- Keeps a floating rubber cushion seal in the rear cover of an air cylinder.
- Seat: 47.63 mm across, with a shoulder (the datum) where the seal's 44.45 mm pocket begins. A retaining ring sits 1.65 mm from that shoulder; its inner edge is 21.0 to 22.7 mm from the axis.
- Seal: 42 mm across. Its face toward this part has four channels, open inward at 18.4 mm from the axis. Return air must get out through them.
- A 31.7 mm spear passes through the middle at up to 500 mm/s and must not touch.
- If the channels choked, 17.2 bar on the seal would press with about 1 kN.
- Moist compressed air; 300 a year.

This is a flat ring, so it is laser cut from 1.5 mm sheet, hole first, and tumbled to take off the burrs that could nick the seal. Stainless 304 does not rust in moist air and needs no plating.

The thickness leaves 0.15 mm of end play under the retaining ring. The outside is 47.33 mm, 0.3 less than the seat, so the washer drops in by hand.

The hole is the real choice. At 38.1 mm it overlaps the seal by 1.95 mm all round, enough to hold it. It also uncovers the inner 0.7 mm of each channel, so return air can escape. The spear passes with 3.2 mm to spare on each side. With 1 kN on the overlap and the ring's edge up to 2.7 mm outside it, the twist could stress the washer to about 250 MPa, past the 205 MPa that annealed 304 is sure to bear before it yields. A choked seal might dish it, so this is to be tested.

CAD program (CadQuery, mm):

```python
"""Seal washer."""

import cadquery as cq

inch = 25.4
chamber_d = 1.5 * inch
washer_seat_d = 1.875 * inch
washer_t = 1.5
washer_play = 0.3

washer = (
    cq.Workplane("XY")
    .circle((washer_seat_d - washer_play) / 2)
    .circle(chamber_d / 2)
    .extrude(washer_t)
)

result = washer
```
